Please design the pinion on one of a robot's wrist motors; 400 a year.

Datum: the motor's face, z away from it, on the motor's axis.
- Motor shaft: 24 across, from a collar at z = 7 to its end at 50, with a key 8 wide that stands 3 proud and an M8 thread in the end. It gives 24 N m, 58 at peak, and up to 3,800 rpm both ways.
- Mating wheel: module 2, 64 teeth, 20° pressure angle, from z = 67 to 87, on an axis 100 away. The ratio is 36 to 64.
- A needle bearing of 40 bore stands in the cover from z = 125 to 137.
- Two other wheels come within 34 of your axis, at z = 31 to 51 and 101 to 121.
- The pinion slides onto the shaft from the front.

It runs in grease in a closed gear case.

The teeth sit beyond the end of the motor's shaft, and at peak they push with 58 / 0.036 = 1,600 N. Overhung, that would bend the shaft and tilt the mesh. So the pinion is a long sleeve: it starts on the shaft and ends in the needle bearing.

It has 36 teeth of module 2, 22 wide for a wheel of 20, and is 76 across the tips. The hub behind is 44 across and the journal ahead 40, both inside the 34 radius that the other wheels leave.

The bore of 24 and its keyway run on to z = 111. There a wider bore of 32 takes a washer, and a long M8 screw draws the sleeve onto the shaft. Under the journal the wall is still 4.2 at the keyway's corners, and 4 round the wider bore.

Needles run straight on the journal, so it has to be hard. I take 16MnCr5, turned, hobbed and case hardened, with bore and journal ground and the flanks honed.

CAD program (build123d, mm):

```python
"""J5 pinion. z runs as in the brief, but the motor's face lies at z = 170."""

import math
from collections import namedtuple
from build123d import *

Holes = namedtuple("Holes", "side level points d depth thread pitch ream lean", defaults=(0, 0, False, Location()))
Gear = namedtuple("Gear", "module teeth")
CLEAR = {3: 3.4, 4: 4.5, 5: 5.5, 6: 6.6, 8: 9, 10: 11, 12: 13.5, 16: 17.5, 20: 22, 24: 25}
K5 = 0.012  # the interference of small pressed inner rings
N6 = 0.02
H7 = 0.015  # goes onto the seats of sliding outer rings, and comes off the journal in the needle bearing
BACKLASH = 0.12


def polar(radius, angle, centre=(0, 0)):
    return centre[0] + radius * math.cos(math.radians(angle)), centre[1] + radius * math.sin(math.radians(angle))


def circle_of(count, diameter, first=0, centre=(0, 0), without=()):
    return [polar(diameter / 2, first + 360 * k / count, centre) for k in range(count) if k not in without]


def corners(u, v, centre=(0, 0)):
    return [(centre[0] + a * u, centre[1] + b * v) for a, b in ((1, 1), (-1, 1), (-1, -1), (1, -1))]


def clear(side, level, points, m, depth):
    return Holes(side, level, points, CLEAR[m], depth)


Motor = namedtuple("Motor", "square flange stator brake cap pilot circle bolt shaft reach key screw")
MAIN_MOTOR = Motor(180, 20, 195, 238, 273, 114.3, 200, 12, 35, 79, 10, 12)
WRIST_MOTOR = Motor(130, 14, 140, 190, 232, 110, 145, 8, 24, 50, 8, 8)
MOTOR_COLLAR = 7
KEYWAY_RISE = 3.3
J1_MOTOR_Z = 390
J1_PINION = Gear(3, 24)
J1_WHEEL = Gear(3, 86)
SLEEVE_D, SLEEVE_BORE, SLEEVE_TOP, J1_TEETH = 150, 114, 305, (313, 343)
CENTRE_GEAR_SCREWS = clear("+z", 330, circle_of(6, 132), 8, 330 - SLEEVE_TOP)
B6204 = (20, 47, 14)
B6006 = (30, 55, 13)
B6012 = (60, 95, 18)
B6910 = (50, 72, 12)
B3206 = (30, 62, 23.8)
HK40 = (40, 47, 12)
SEAL_LEAD = 5
MOTOR_X = 170
CASE_FLOOR = 197
CASE_FRONT = 300
COVER_SPIGOT = 5
Spline = namedtuple("Spline", "size teeth")
W20 = Spline(20, 38)
W35 = Spline(35, 68)
W48 = Spline(48, 94)
SPLINE_MODULE = 0.5
SPLINE_FLANK = 25
SPLINE_PLAY = 0.04
Train = namedtuple("Train", "angle teeth")  # the motor's place round the forearm, and the teeth's start
TRAINS = {"J4": Train(90, 271), "J5": Train(210, 237), "J6": Train(330, 201)}
WRIST_PINION, WRIST_WHEEL, WHEEL_W = Gear(2, 36), Gear(2, 64), 20
FLOOR_BEARING_X, J6_BEARING_X, J5_BEARING_X, J4_BEARING_X = CASE_FLOOR - B6006[2], 224, TRAINS["J4"].teeth, 305
PINION_BEARING_X, PINION_WASHER_X = CASE_FRONT - COVER_SPIGOT, 281  # the two long pinions end in needle bearings in the cover
J4_SHAFT_X = (285, 840)
J4_PILOT_X = (308, 335)
J6_SPLINE_END = 244
Mitre = namedtuple("Mitre", "module teeth face spline hub front back")
SMALL_MITRE = Mitre(3, 20, 12, W20, 38, 23, 46)
MESH_SHIM = 2
SMALL_SEAT = SMALL_MITRE.back + MESH_SHIM
END_WASHER = (6.6, 26, 0, 2)
SIDE_GEAR, SIDE_GEAR_Y = Gear(2, 40), (103, 121)
SIDE_WASHER_Y = SIDE_GEAR_Y[1] - END_WASHER[3]
COLLAR_D = 28
LAND_D = 41
SPIGOT_Y = (SMALL_SEAT, 100)


def spot(side, level, point=(0, 0)):
    u, v = point
    return Vector({"x": (level, u, v), "y": (u, level, v), "z": (u, v, level)}[side[-1]])


def way(side):
    return spot(side, -1 if side[0] == "-" else 1)


def facing(side, level, centre=(0, 0), turn=0):
    """A place on a face, with z out of it."""
    return Plane(spot(side, level, centre), x_dir=spot(side, 0, (1, 0)), z_dir=way(side)).location * Rot(0, 0, turn)


def outline_of(bends):
    """Joins arcs (start, middle, end) and plain corners by straight lines."""
    edges = []
    for bend, following in zip(bends, bends[1:] + bends[:1]):
        if len(bend) == 3:
            edges.append(Edge.make_three_point_arc(*bend))
        if (bend[-1] - following[0]).length > 1e-6:
            edges.append(Edge.make_line(bend[-1], following[0]))
    return Face(Wire(edges))


def rounded(points):
    """A polygon of (u, v) or (u, v, corner radius)."""
    bends = []
    for before, here, after in zip(points[-1:] + points[:-1], points, points[1:] + points[:1]):
        corner, radius = Vector(*here[:2]), here[2] if len(here) > 2 else 0
        if not radius:
            bends.append((corner,))
            continue
        a, b = ((Vector(*p[:2]) - corner).normalized() for p in (before, after))
        half = math.acos(a.dot(b)) / 2
        bends.append((corner + a * (radius / math.tan(half)), corner + (a + b).normalized() * (radius / math.sin(half) - radius), corner + b * (radius / math.tan(half))))
    return outline_of(bends)


def oblong(width, height, radius=0, centre=(0, 0)):
    return rounded([(*p, radius) for p in corners(width / 2, height / 2, centre)])


def disc(diameter, centre=(0, 0)):
    return Face(Wire.make_circle(diameter / 2, Plane((*centre, 0))))


def flank(module, teeth, steps):
    """Radius and half angle of a 20 degree involute tooth, from root to tip."""
    pitch, pressure = module * teeth / 2, math.radians(20)
    base, root = pitch * math.cos(pressure), pitch - 1.25 * module
    half = (math.pi * module / 2 - BACKLASH) / (2 * pitch) + math.tan(pressure) - pressure
    radii = [root + 2.25 * module * k / steps for k in range(steps + 1)]
    return [(r, math.degrees(half - math.tan(roll := math.acos(min(base / r, 1))) + roll)) for r in radii]


def toothed(gear):
    """A spur gear's outline, with a tooth on +x."""
    side, bends = flank(*gear, 4), []
    for k in range(gear.teeth):
        up, down = ([Vector(*polar(r, 360 * k / gear.teeth + sign * half)) for r, half in side] for sign in (-1, 1))
        bends += [tuple(up[:3]), tuple(up[2:]), tuple(down[:1:-1]), tuple(down[2::-1])]
    return outline_of(bends)


def crest(spline):
    return spline.size - 0.2


def minor(spline):
    return spline.size - 2


def shift(spline):
    return round((crest(spline) / SPLINE_MODULE - spline.teeth) / 2 - 1, 2)


def splined(spline, hub=False):
    """The outline of an involute spline, or of the hole that takes it, with a tooth on +x."""
    pitch, pressure = SPLINE_MODULE * spline.teeth / 2, math.radians(SPLINE_FLANK)
    half = (math.pi / 2 + 2 * shift(spline) * math.tan(pressure) - (0 if hub else SPLINE_PLAY / SPLINE_MODULE)) / spline.teeth + math.tan(pressure) - pressure
    low, high = crest(spline) / 2 - 2.25 * SPLINE_MODULE, spline.size / 2
    side = [(r, math.degrees(half - math.tan(roll := math.acos(pitch * math.cos(pressure) / r)) + roll)) for r in (low, (low + high) / 2, high)]
    return outline_of([tuple(Vector(*polar(r, 360 * k / spline.teeth + sign * angle)) for r, angle in side[::-sign]) for k in range(spline.teeth) for sign in (-1, 1)])


def around(outline, diameter):
    """A disc with the outline as its hole."""
    return Face(disc(diameter).outer_wire(), [outline.outer_wire()])


CUT = Mode.SUBTRACT


def section(axis, level):
    return {"x": Plane.YZ.offset(level), "y": Plane.XZ.offset(-level), "z": Plane.XY.offset(level)}[axis]


def pad(axis, sketch, start, end, edge=0, mode=Mode.ADD):
    """Extrudes a sketch along an axis, with its rims rounded by edge."""
    with BuildPart() as feature:
        extrude(section(axis, min(start, end)) * sketch, amount=abs(end - start), dir=way("+" + axis))
        if edge:
            ends = feature.faces().filter_by(section(axis, 0))
            fillet(ends.edges(), edge)
    add(feature.part, mode=mode)


def spin(axis, profile, centre=(0, 0), mode=Mode.ADD):
    """Revolves a profile of (radius, place along the axis) or (radius, place, corner radius)."""
    with BuildPart() as feature:
        revolve(Plane.XZ * rounded(profile), Axis.Z)
    add(facing("+" + axis, 0, centre) * feature.part, mode=mode)


def stepped(outside, inside=None, edge=0.5, lead=None):
    """The profile of a turned piece. Each side is: start, then diameter and end of each step. Outer corners are chamfered; lead is the diameter and place at which a seal's lead-in ends."""
    def stairs(steps):
        return [(d / 2, z) for d, a, b in zip(steps[1::2], steps[::2], steps[2::2]) for z in (a, b)]

    loop, profile = stairs(outside) + stairs(inside or (outside[0], 0, outside[-1]))[::-1], []
    for before, here, after in zip(loop[-1:] + loop[:-1], loop, loop[1:] + loop[:1]):
        a, b = Vector(*here) - Vector(*before), Vector(*after) - Vector(*here)
        if lead and here[1] == lead[1] and here[0] > lead[0] / 2:
            profile += [(here[0], here[1] - SEAL_LEAD), (lead[0] / 2, here[1])]
        elif edge and here[0] and a.cross(b).Z > 0 and min(a.length, b.length) > 2 * edge:
            profile += [tuple(Vector(*here) - a.normalized() * edge)[:2], tuple(Vector(*here) + b.normalized() * edge)[:2]]
        else:
            profile.append(here)
    return profile


def tap_drill(holes):
    return round(holes.d - holes.pitch, 1)


def places(holes, lift=0):
    return [holes.lean * facing(holes.side, holes.level, p) * Pos(0, 0, lift) for p in holes.points]


def drill(*patterns):
    """Drilled, tapped and reamed holes, each with the drill's point."""
    tools = []
    for holes in patterns:
        r = tap_drill(holes) / 2 if holes.depth > holes.thread else holes.d / 2
        thread = [(holes.d / 2, -holes.thread), (r, -holes.thread)] if 0 < holes.thread < holes.depth else []
        with BuildPart() as tool:
            spin("z", [(0, 0), (holes.d / 2, 0), *thread, (r, -holes.depth), (0, -holes.depth - 0.6 * r)])
        tools += [place * tool.part for place in places(holes)]
    add(tools, mode=CUT)


def keyway(shaft, width, start, end):
    pad("z", oblong(shaft / 2 + KEYWAY_RISE, width, centre=((shaft / 2 + KEYWAY_RISE) / 2, 0)), start, end, mode=CUT)


def hob(outline, start, end):
    gaps = around(outline, outline.bounding_box().size.X + 6)
    extrude(section("z", start) * gaps, amount=end - start, dir=(0, 0, 1), mode=CUT)


Wheel = namedtuple("Wheel", "gear teeth outside inside key spline", defaults=(None, None))  # key: shaft and key width


def tips(gear):
    return gear.module * (gear.teeth + 2)


def wrist_pinion(axis):
    start, end, hub, nose = TRAINS[axis].teeth - 1, TRAINS[axis].teeth + WHEEL_W + 1, MOTOR_X + MOTOR_COLLAR, PINION_BEARING_X + HK40[2] - 1
    journal, hole = ((), (end,)) if axis == "J6" else ((HK40[0] - H7, nose), (PINION_WASHER_X, 32, nose))
    return Wheel(WRIST_PINION, (start, end), (hub, 44, start, tips(WRIST_PINION), end, *journal), (hub, WRIST_MOTOR.shaft, *hole), (WRIST_MOTOR.shaft, WRIST_MOTOR.key))


def wrist_wheel(axis, behind, ahead, inside, spline):
    start, end = TRAINS[axis].teeth, TRAINS[axis].teeth + WHEEL_W
    return Wheel(WRIST_WHEEL, (start, end), (*behind, start, tips(WRIST_WHEEL), end, *ahead), inside, spline=spline)


def splined_bore(wheel):
    k = wheel.inside.index(minor(wheel.spline))
    return wheel.inside[k - 1], wheel.inside[k + 1]


J6_HUB_END, J5_HUB_END = J6_BEARING_X + B3206[2], J5_BEARING_X + B6910[2]
J1_PINION_END = J1_TEETH[0] - 3
WHEELS = {
    "Centre gear": Wheel(J1_WHEEL, J1_TEETH, (SLEEVE_TOP - 4, 170, J1_TEETH[0], tips(J1_WHEEL), J1_TEETH[1]), (SLEEVE_TOP - 4, SLEEVE_D, SLEEVE_TOP, SLEEVE_BORE, CENTRE_GEAR_SCREWS.level, 210, J1_TEETH[1])),
    "J1 pinion": Wheel(J1_PINION, (J1_PINION_END, J1_TEETH[1] + 3), (J1_PINION_END, tips(J1_PINION), J1_TEETH[1] + 3, 56, J1_MOTOR_Z - MOTOR_COLLAR), (J1_PINION_END, MAIN_MOTOR.shaft, J1_MOTOR_Z - MOTOR_COLLAR), (MAIN_MOTOR.shaft, MAIN_MOTOR.key)),
    **{f"{axis} pinion": wrist_pinion(axis) for axis in TRAINS},
    "J4 wheel": wrist_wheel("J4", (), (84, 301, 68, J4_BEARING_X, B6012[0] + K5, J4_BEARING_X + B6012[2], 57, J4_PILOT_X[1]),
                            (J5_BEARING_X, B6910[1] + H7, J5_HUB_END, 66, J4_SHAFT_X[0], minor(W48), J4_PILOT_X[0], W48.size, J4_PILOT_X[1]), W48),
    "J5 wheel": wrist_wheel("J5", (J6_BEARING_X, 76), (56, J5_BEARING_X, B6910[0] + K5, J5_HUB_END), (J6_BEARING_X, B3206[1] + H7, J6_HUB_END, 52, 250, minor(W35), J5_HUB_END), W35),
    "J6 wheel": wrist_wheel("J6", (FLOOR_BEARING_X, B6006[0] + K5, CASE_FLOOR, 37), (37, J6_BEARING_X, B3206[0] + K5, J6_HUB_END), (FLOOR_BEARING_X, 20.5, 201, minor(W20), J6_SPLINE_END, 20.5, J6_HUB_END), W20),
    "Side gear": Wheel(SIDE_GEAR, SIDE_GEAR_Y, (SPIGOT_Y[1], COLLAR_D, SIDE_GEAR_Y[0], tips(SIDE_GEAR), SIDE_GEAR_Y[1]), (SPIGOT_Y[1], minor(W20), SIDE_WASHER_Y, END_WASHER[1] + 2, SIDE_GEAR_Y[1]), spline=W20),
    "Idler gear": Wheel(SIDE_GEAR, SIDE_GEAR_Y, (SIDE_GEAR_Y[0], tips(SIDE_GEAR), SIDE_GEAR_Y[1]), (SIDE_GEAR_Y[0], B6204[1] - N6, SIDE_WASHER_Y, LAND_D, SIDE_GEAR_Y[1])),
}
name = "J5 pinion"
holes = ()

wheel = WHEELS[name]
with BuildPart() as gear:
    spin("z", stepped(wheel.outside, wheel.inside))
    if wheel.key:
        keyway(*wheel.key, wheel.inside[0], wheel.inside[-1])
    if wheel.spline:
        pad("z", splined(wheel.spline, hub=True), *splined_bore(wheel), mode=CUT)
    if holes:
        drill(*holes)
    hob(toothed(wheel.gear), *wheel.teeth)

result = gear.part
```
